- Rear half of the surface on which a flat transport vehicle carries 10 t. The load stands on four feet, 25 kN each, anywhere on it.
- Datum: the line where it meets the front half, to which it is joined for good; x from the vehicle's middle.
- Three cross beams support it from below. They are 100 wide, with their middles at 0, 400 and 900 mm, and their 8 mm top walls can be tapped M8.
- A tread plate begins at 904.
- Two upright locating pins stand at x = ±755, 825 from the datum. Each has a spigot of Ø25.7 and an M24 thread below it, and is screwed down from above into an M24 nut, which is welded under this plate in line with the pin's hole.
- The feet need a width of 1450. The surface must be free of heads that stand proud.
- 10 a year, cut on a table 1.5 m wide.

The longest clear span is 400 mm, between the last two beams. A 25 kN foot midway, carried by a strip about 400 wide, gives 25,000 × 400/4 ÷ (400 × 15²/6) = 167 MPa. S355 at 15 mm bears that with room for uneven feet.

- The plate is 1630 × 900. It ends on the middle of the last beam, 4 mm before the tread plate, and its short side fits the cutting table.
- The joint with the front half lies over a beam, so the weld is supported.
- Eight countersunk M8 screws hold it down, at x = ±250 and ±700 in rows at 375 and 875. Their heads lie flush.
- Two Ø26 holes locate the pins' spigots, so the thread only pulls. 47 mm of plate is left between hole and side edge.
- It is laser-cut, then drilled and countersunk.

CAD program (build123d, mm):

```python
"""Rear load plate.

y runs from the vehicle's front end, so the joint with the front half lies at y = 1700; z = 0 is the underside.
"""

from build123d import *

BEAM_YS = (800, 1300, 1700, 2100, 2600, 3250, 3750)  # cross beams
TURNED_BEAMS = BEAM_YS[3:5]  # these have their load plate row toward the front
BEAM_ROW = 25  # screw rows to each side of a beam's middle
DECK_SCREW = 8
LOAD_W, LOAD_T, LOAD_YS = 1630, 15, BEAM_YS[0:5:2]  # two halves, butt welded, to fit the laser's table
LOAD_SCREW_XS = (-700, -250, 250, 700)
PIN_X = 755
PIN_Y = 2525
PIN_SPIGOT = 26
LOAD_SCREWS = [[(x, y + BEAM_ROW) for y in BEAM_YS[:2] for x in LOAD_SCREW_XS], [(x, y - BEAM_ROW) for y in TURNED_BEAMS for x in LOAD_SCREW_XS]]
CLEAR = {3: 3.4, 4: 4.5, 5: 5.5, 6: 6.6, 8: 9, 10: 11, 12: 13.5}
SUNK_HEAD = 2.24
PZ = (0, 0, 1)
NZ = (0, 0, -1)
CUT, ON_BASE = Mode.SUBTRACT, (Align.CENTER, Align.CENTER, Align.MIN)


def facing(point, way, x_dir=None):
    """The place at a point whose z looks along way."""
    return Location(Plane(origin=point, x_dir=x_dir, z_dir=way))


def block(xs, ys, zs, mode=Mode.ADD):
    with Locations((sum(xs) / 2, sum(ys) / 2, sum(zs) / 2)):
        Box(abs(xs[1] - xs[0]), abs(ys[1] - ys[0]), abs(zs[1] - zs[0]), mode=mode)


def both(size):
    return (-size / 2, size / 2)


def bosses(d, length, points, way=PZ, mode=Mode.ADD):
    with Locations(*[facing(p, way) for p in points]):
        Cylinder(d / 2, length, align=ON_BASE, mode=mode)


def holes(d, depth, points, way=NZ):
    bosses(d, depth, points, way, CUT)


def sunk_holes(size, depth, points, way=NZ):
    """Clearance holes, countersunk for ISO 10642."""
    holes(CLEAR[size], depth, points, way)
    with Locations(*[facing(p, way) for p in points]):
        Cone(SUNK_HEAD * size / 2, size / 2, (SUNK_HEAD - 1) * size / 2, align=ON_BASE, mode=CUT)


half = 1
pins = both(2 * PIN_X)

with BuildPart() as load:
    block(both(LOAD_W), LOAD_YS[half:half + 2], (0, LOAD_T))
    sunk_holes(DECK_SCREW, LOAD_T, [(x, y, LOAD_T) for x, y in LOAD_SCREWS[half]])
    if pins:
        holes(PIN_SPIGOT, LOAD_T, [(x, PIN_Y, LOAD_T) for x in pins])

result = load.part
```
